- Lets a hand-held pipette hang on the index finger, which lies under it; for small and large hands, left or right.
- Users shift it 5 mm along the grip and clamp it again.
- Datum: an M3 thread, 6 mm deep, in the flat floor of a track on the grip's back. The track is 33.6 mm long and, where it is sunk, 13.6 mm wide, its middle 4.5 mm above the thread.
- The floor also has an upright groove 3.2 mm wide, 8.1 mm long and 1.3 mm deep, its middle 13.5 mm above the thread, to guide and stop the shift.
- The clamp screw is an ISO 7380 M3 × 8, its button head 1.65 mm high, on a washer 9 mm wide and 0.8 mm thick.
- The head of the instrument overhangs: its surface is 1.3 mm behind the floor at 23 mm above the thread, and 8 mm behind at 35 mm.
- Load: 30 N up, 13 mm behind the floor.
- Nothing hard may press on the finger. Wiped with 70% ethanol.
- Yearly need: 20,000.

This is a hook on a sliding foot, moulded in one piece from PC-ABS. It is symmetrical, so either hand can use it.

The hook follows an 18 mm radius and is about 4 mm thick, which leaves some 16 mm of radius inside for the finger. It widens to 14 mm where the finger bears, to spread the load, and thins out towards its end.

At 13 mm from the floor, 30 N gives 390 N·mm. Even if the foot added nothing, the hook's 8 × 4.2 mm root, taken as an ellipse of 14 mm³, would see 28 MPa, which PC-ABS bears.

The foot is 28 × 13 mm, with a slot that gives an M3 screw and its 9 mm washer 5 mm of travel. They clamp a 2 mm sole and lie in a recess, which sets the foot's thickness of 5.6 mm: the screw's head ends 2 + 0.8 + 1.65 = 4.45 mm above the floor, and the crowned foot is 5.42 mm high at the recess's sides, so the head lies about 1 mm below them. With a foot of 4.6 mm they would be only 4.42 mm high, and the head could press on the finger. Whether the clamp holds 30 N is to be tested. If it slips, a 3 mm peg stops at the groove's end, with 30 / 7.1 = 4 MPa of shear.

The model, in CadQuery:

```python
"""Finger rest, with y to the back and z up. The origin is on the track's floor, 5 mm above the thread when the rest is at its highest."""

from math import cos, pi, radians, sin, tan
import cadquery as cq

DRAFT = 1
REST_TRAVEL = 5
HOOK_CENTRE, HOOK_R = (27, -0.5), 18  # y from the instrument's axis, which is PAD_Y in front of the floor, and z from the origin
HOOK = [(138, 4, 2.1), (118, 5.2, 2.1), (98, 6.6, 2), (78, 7.4, 2), (58, 7.6, 2), (42, 7.4, 2), (31, 6.4, 1.9), (24, 4.7, 1.6), (20, 2.6, 1), (19, 1.2, 0.5)]
PAD_Y = 14
FOOT_Z = 2
FOOT_W = 13
FOOT_L = 28
FOOT_T = 5.6  # sinks the screw's head about 1 mm below the recess's sides
FOOT_CROWN = 60
SOLE_T = 2
PEG_Z = 11
PEG_D = 3
PEG_H = 1.1
CLAMP_Z = -5
SLOT_W = 3.2
WASHER_D = 9


def facing_back(point):
    return cq.Plane(origin=point, xDir=(-1, 0, 0), normal=(0, 1, 0))


def oval(z, half, front, mid, back, full_front, full_back):
    """A level section; a fullness of 2 is an ellipse, 4 nearly square."""
    points = []
    for k in range(20):
        s, c = sin(k * pi / 10), cos(k * pi / 10)
        depth, n = (back - mid, full_back) if c > 0 else (mid - front, full_front)
        r = (abs(s) ** n + abs(c) ** n) ** (-1 / n)
        points.append(cq.Vector(half * r * s, mid + depth * r * c, z))
    return cq.Wire.assembleEdges([cq.Edge.makeSpline(points, periodic=True, parameters=list(range(21)))])


def post(plane, d, length, draft=0.5):
    """A boss or core pin that widens away from the plane."""
    return cq.Solid.makeCone(d / 2, d / 2 + length * tan(radians(draft)), length, plane.origin, plane.zDir)


centre = cq.Location((0, HOOK_CENTRE[0] - PAD_Y, HOOK_CENTRE[1]))
sections = [
    oval(0, half, HOOK_R - thick, HOOK_R, HOOK_R + thick, 2.4, 2.4).moved(centre * cq.Location((0, 0, 0), (1, 0, 0), angle))
    for angle, half, thick in HOOK
]
hook = cq.Workplane(obj=cq.Solid.makeLoft(sections)).cut(
    cq.Workplane(facing_back((0, 0.5, 0))).rect(60, 60).extrude(-10)
)

foot = (
    cq.Workplane(facing_back((0, 0, FOOT_Z)))
    .slot2D(FOOT_L, FOOT_W, 90)
    .extrude(FOOT_T + 1)
    .intersect(cq.Workplane("XY", origin=(0, FOOT_T - FOOT_CROWN, FOOT_Z)).cylinder(2 * FOOT_L, FOOT_CROWN))
    .faces(">Y")
    .edges()
    .fillet(1.4)
)

rest = hook.union(foot).union(
    cq.Workplane(obj=post(facing_back((0, -PEG_H, PEG_Z)), PEG_D, PEG_H + 0.5, DRAFT))
)
for y, width in ((0, SLOT_W), (SOLE_T, WASHER_D + 0.4)):  # slot, and a recess for the washer and the screw's head
    rest = rest.cut(
        cq.Workplane(facing_back((0, y, CLAMP_Z + REST_TRAVEL / 2)))
        .slot2D(REST_TRAVEL + width, width, 90)
        .extrude(FOOT_T + 1 - y)
    )

result = rest
```
